In a pneumatic robot tool changer this body holds a 300 kg tool, its air lines and, on two flats, side modules; 400 a year. From the mating face, a steel ring 146.94 mm across sits 20 mm deep, held by twelve M6×25 screws from behind at radius 66.7 mm, every 30° from 15°; through it come a collar 106.5 mm across, 25.2 mm deep, and a cone with a 76.6 mm nose, 31.1 mm deep. Sleeves of 18 mm with 22.2 mm heads at radius 92.2 mm, 131° (slotted) and 317°, take 10.9 kN sideways; rubber noses seal in cones 22 and 20.4 mm wide at radius 86.3 mm, for G1/2 ports at 26°, 149°, 206° and 334° and G3/8 ports at 8°, 44°, 166°, 184° and 352°; the tool has ten M10 screws on a 125 mm circle, every 30° except 0° and 180°, where 10 mm dowels sit, and an 80 mm boss 4 mm high. A 4 mm dowel at radius 68 mm, 7.5°, sets the ring's angle, and a steel sensor target, 10 mm across and 5 mm thick, is pressed in flush with the mating face at radius 84.2 mm, 225°.

A robot has to carry this body with every tool, so it is 7075-T6 aluminium, turned from bar, then milled, drilled and black anodised.

The G1/2 ports set its size. A 35 mm spot face needs most of the 37.3 mm thickness. Outside the 86.3 mm radius come 6 mm of passage, 14 mm of thread and the 1.6 mm spot face, which gives 216 mm across.

The ring's recess is 147 mm wide. Below it a cone runs down to 28 mm, which leaves 2.8 mm under the collar and a 9.3 mm web behind. The cone's nose passes into the 80 mm centre bore and stays 2.2 mm short of the tool's boss.

The M10 threads run through 17.3 mm of metal and notch the cone slightly. Each sleeve has a counterbore for its head, so it stops at a fixed depth. Over 13.5 mm of shank, 10.9 kN presses the aluminium with about 45 MPa on average. Two flats, 174.6 mm apart, carry M4 threads and dowel holes.

The model, in FreeCAD:

```python
"""Tool body."""

import math

import FreeCAD as App
import Part
from FreeCAD import Vector

M4 = (4, 0.7, 3.3)
M10 = (10, 1.5, 8.5)
G3_8 = (16.662, 1.337, 15)
G1_2 = (20.955, 1.814, 19)
DRILL_POINT = 140
EDGE, LEAD = 0.3, 0.5  # broken edge, lead-in chamfer
REAM_STOCK, CHIP_ROOM = 0.2, 1  # a reamed blind hole ends in its pilot
DOWEL_PRESS = 0.02  # an m6 dowel is pressed into a hole reamed so much under
BODY_D, FLATS = 216, 174.6
TOOL_T = 37.3
FACE_CHAMFER = 1
SEAT_D = 147
NOTCH_ANGLES, NOTCH_W, NOTCH_R, NOTCH_DEPTH = (0, 145, 215), 3, 107.2, 4  # teaching marks
CLOCK_R = 68
CLOCK_A = 172.5
CLOCK_D = 4
CLOCK_SEAT_DEPTH = 7
BOLT_R = 62.5
BOLT_ANGLES = [a for a in range(0, 360, 30) if a % 180]
DOWEL_ANGLES = (0, 180)
DOWEL_D = 10
DOWEL_DEPTH = 12
PILOT_D = 80
MODULE_X = (-57, -25, -7, 7, 25, 57)
MODULE_TOP, MODULE_PITCH = 5, 9
MODULE_THREAD, MODULE_DRILL, MODULE_DOWEL_D, MODULE_DOWEL_DEPTH = 6.5, 7.7, 4, 6.7  # all end short of the sleeves
MODULE_GAP = (-25, -MODULE_TOP - 2 * MODULE_PITCH)  # the flat on the -y side has no thread here
LINE_R, PORT_FROM_BACK, PORT_END_R, PORT_MOUTH = 86.3, 18.5, 83, 0.5
LARGE = dict(angles=(31, 154, 206, 334), thread=G1_2, thread_depth=14, spot_d=35, spot_depth=1.6, passage_d=12,
             seat_d=22)
SMALL = dict(angles=(14, 136, 172, 188, 356), thread=G3_8, thread_depth=12, spot_d=25, spot_depth=0.9, passage_d=8.5,
             seat_d=20.4)
LINES = (LARGE, SMALL)
PIN_R, PIN_ANGLES = 92.2, (49, 223)
SLEEVE_HEAD_D, SLEEVE_HEAD_PLAY, SLEEVE_SUNK = 22.2, 0.2, 0.1  # the sleeves stop on their heads
SLEEVE_HEAD_T = 2
SLEEVE_D = 18
SLEEVE_DEPTH = 16
BUSH_RELIEF_D = 14
MARK_W = 1
MARK_DEPTH = 0.5
M6_CLEAR = 6.6
M6_HEAD_D = 11
BALL_ANGLES = range(15, 360, 30)
RACE_SEAT_DEPTH = 20
RACE_SCREW_R, RACE_SCREW_L, RACE_SCREW_SUNK = 66.7, 25, 3  # the screws enter from the back
CONE_D, CONE_DEPTH, PILOT_CHAMFER = 120.4, 28, 3  # room for the collar in the tool body
TARGET_R = 84.2
TARGET_D = 10
TARGET_T = 5
SENSOR_A = 315
BODY_R = BODY_D / 2
RACE_HEAD_DEPTH = TOOL_T - RACE_SCREW_L - RACE_SCREW_SUNK

X, Y, Z = Vector(1, 0, 0), Vector(0, 1, 0), Vector(0, 0, 1)


def polar(radius, angle):
    return radius * math.cos(math.radians(angle)), radius * math.sin(math.radians(angle))


def mirrored(angles):
    """This body's angles that meet these of the robot's half, whose face is its mirror image."""
    return [(180 - a) % 360 for a in angles]


def on_face(radius, angles, z=0):
    return [App.Placement(Vector(*polar(radius, a), z), App.Rotation()) for a in angles]


def on_back(radius, angles, z):
    return [App.Placement(Vector(*polar(radius, a), z), App.Rotation(X, 180)) for a in angles]


def on_rim(radius, angle, z):
    """A place whose z points outward and whose x lies along the changer's axis."""
    return App.Placement(Vector(*polar(radius, angle), z), App.Rotation(Z, angle) * App.Rotation(Y, 90))


def on_flat(side, spots):
    return [App.Placement(Vector(x, side * FLATS / 2, z), App.Rotation(X, -90 * side)) for x, z in spots]


def module_spots(*rows):
    return [(x, -MODULE_TOP - row * MODULE_PITCH) for row in rows for x in MODULE_X]


def copies(shape, places):
    return [shape.transformed(place.toMatrix()) for place in places]


def polygon_face(points):
    return Part.Face(Part.makePolygon(points + points[:1]))


def turned(profile):
    """A round piece from its half section: the corners as (radius, z)."""
    return polygon_face([Vector(r, 0, z) for r, z in profile]).revolve(Vector(0, 0, 0), Z, 360)


def hole(*steps, mouth=0, point=True):
    """The room of a hole down from z = 0: (diameter, depth) of each step, a chamfer at its mouth, the drill's point."""
    points, top = [(0, 0), (steps[0][0] / 2 + mouth, 0)], -mouth
    for d, depth in steps:
        points += [p for p in ((d / 2, top), (d / 2, -depth)) if p != points[-1]]
        top = -depth
    points.append((0, top - point * steps[-1][0] / 2 / math.tan(math.radians(DRILL_POINT / 2))))
    return turned(points)


def tapped(thread, depth, drilled, mouth=0):
    return hole((thread[0], depth), (thread[2], drilled), mouth=mouth)


def reamed(d, depth, mouth=EDGE):
    return hole((d, depth), (round(d - REAM_STOCK, 1), depth + CHIP_ROOM), mouth=mouth)


def port(line):
    """Spot face, pipe thread and drilling of a pass-through line."""
    spot, (major, _, core) = line["spot_depth"], line["thread"]
    face = Part.makeCylinder(line["spot_d"] / 2, 2 * spot, Vector(0, 0, -spot))
    thread = hole((major, line["thread_depth"]), (core, BODY_R - PORT_END_R - spot), mouth=PORT_MOUTH)
    return face.fuse(thread.translated(Vector(0, 0, -spot))).removeSplitter()


def sleeve_seat(*steps):
    """Counterbore and press bore of a sleeve, and the hole that goes on from it."""
    head = SLEEVE_SUNK + SLEEVE_HEAD_T
    counterbore = hole((SLEEVE_HEAD_D + SLEEVE_HEAD_PLAY, head), point=False)
    bore = hole(*((d, depth - head) for d, depth in ((SLEEVE_D, SLEEVE_DEPTH), *steps)), mouth=EDGE)
    return counterbore.fuse(bore.translated(Vector(0, 0, -head))).removeSplitter()


def notch():
    """Room of a teaching mark at angle 0, round at its inner end and open at the rim."""
    half, outer = NOTCH_W / 2, NOTCH_R + 2 * NOTCH_W
    end = Part.Arc(Vector(NOTCH_R, half, 0), Vector(NOTCH_R - half, 0, 0), Vector(NOTCH_R, -half, 0)).toShape()
    sides = Part.makePolygon([Vector(NOTCH_R, -half, 0), Vector(outer, -half, 0),
                              Vector(outer, half, 0), Vector(NOTCH_R, half, 0)])
    return Part.Face(Part.Wire([end] + sides.Edges)).extrude(Vector(0, 0, -NOTCH_DEPTH))


def rim_profile(thickness):
    return [(BODY_R - EDGE, -thickness), (BODY_R, EDGE - thickness), (BODY_R, -FACE_CHAMFER), (BODY_R - FACE_CHAMFER, 0)]


def flats_outline(thickness):
    """What the two module flats leave of a body, seen along x."""
    half = [(r - BODY_R + FLATS / 2, z) for r, z in rim_profile(thickness)]
    outline = half + [(-y, z) for y, z in reversed(half)]
    return polygon_face([Vector(-BODY_D, y, z) for y, z in outline])


SLOTTED_A, ROUND_A = mirrored(PIN_ANGLES)
PIN_LINE = (SLOTTED_A + ROUND_A) / 2 + 90
SLOTTED_PLACE = App.Placement(Vector(*polar(PIN_R, SLOTTED_A), 0), App.Rotation(Z, PIN_LINE))
MARK_PLACE = SLOTTED_PLACE * App.Placement(Vector(-SLEEVE_HEAD_D / 2, 0, 0), App.Rotation())
TOOL_PROFILE = [
    *rim_profile(TOOL_T), (SEAT_D / 2 + EDGE, 0), (SEAT_D / 2, -EDGE), (SEAT_D / 2, -RACE_SEAT_DEPTH),
    (CONE_D / 2, -RACE_SEAT_DEPTH), (CONE_D / 2 - CONE_DEPTH + RACE_SEAT_DEPTH, -CONE_DEPTH),
    (PILOT_D / 2 + PILOT_CHAMFER, -CONE_DEPTH), (PILOT_D / 2, -CONE_DEPTH - PILOT_CHAMFER), (PILOT_D / 2, LEAD - TOOL_T), (PILOT_D / 2 + LEAD, -TOOL_T)]


def tool_threads(side):
    return [spot for spot in module_spots(0, 2) if side > 0 or spot != MODULE_GAP]


body = turned(TOOL_PROFILE)
body = body.common(flats_outline(TOOL_T).extrude(Vector(2 * BODY_D, 0, 0)))
body = body.cut(copies(notch(), [App.Placement(Vector(0, 0, 0), App.Rotation(Z, a)) for a in mirrored(NOTCH_ANGLES)]))

# threads and dowel holes for the tool, race screws and the race's dowel
bolt_hole = hole((M10[0], TOOL_T - RACE_SEAT_DEPTH), mouth=EDGE, point=False)
body = body.cut(copies(bolt_hole, on_back(BOLT_R, BOLT_ANGLES, -TOOL_T)))
body = body.cut(copies(reamed(DOWEL_D, DOWEL_DEPTH), on_back(BOLT_R, DOWEL_ANGLES, -TOOL_T)))
screw_hole = hole((M6_HEAD_D, RACE_HEAD_DEPTH), (M6_CLEAR, TOOL_T), point=False)
body = body.cut(copies(screw_hole, on_back(RACE_SCREW_R, BALL_ANGLES, -TOOL_T)))
clock_hole = reamed(CLOCK_D - DOWEL_PRESS, CLOCK_SEAT_DEPTH)
body = body.cut(copies(clock_hole, on_face(CLOCK_R, mirrored([CLOCK_A]), -RACE_SEAT_DEPTH)))

# alignment bushings and sensor target
body = body.cut(copies(sleeve_seat((BUSH_RELIEF_D, 2 * TOOL_T)), on_face(PIN_R, mirrored(PIN_ANGLES))))
# the slotted bushing is pressed in with its mark on this one
mark = Part.makeBox(SLEEVE_HEAD_D, MARK_W, 2 * MARK_DEPTH, Vector(-SLEEVE_HEAD_D / 2, -MARK_W / 2, -MARK_DEPTH))
body = body.cut(copies(mark, [MARK_PLACE]))
target_hole = hole((TARGET_D, TARGET_T), mouth=EDGE, point=False)
body = body.cut(copies(target_hole, on_face(TARGET_R, mirrored([SENSOR_A]))))

# pass-through lines with their conical seats
for line in LINES:
    angles = mirrored(line["angles"])
    passage = hole((line["passage_d"], TOOL_T - PORT_FROM_BACK), mouth=(line["seat_d"] - line["passage_d"]) / 2)
    body = body.cut(copies(passage, on_face(LINE_R, angles)))
    body = body.cut(copies(port(line), [on_rim(BODY_R, a, PORT_FROM_BACK - TOOL_T) for a in angles]))

# module flats
for side in (1, -1):
    body = body.cut(copies(tapped(M4, MODULE_THREAD, MODULE_DRILL), on_flat(side, tool_threads(side))))
    body = body.cut(copies(reamed(MODULE_DOWEL_D, MODULE_DOWEL_DEPTH), on_flat(side, module_spots(1))))

result = body.removeSplitter()
Part.show(result)
```
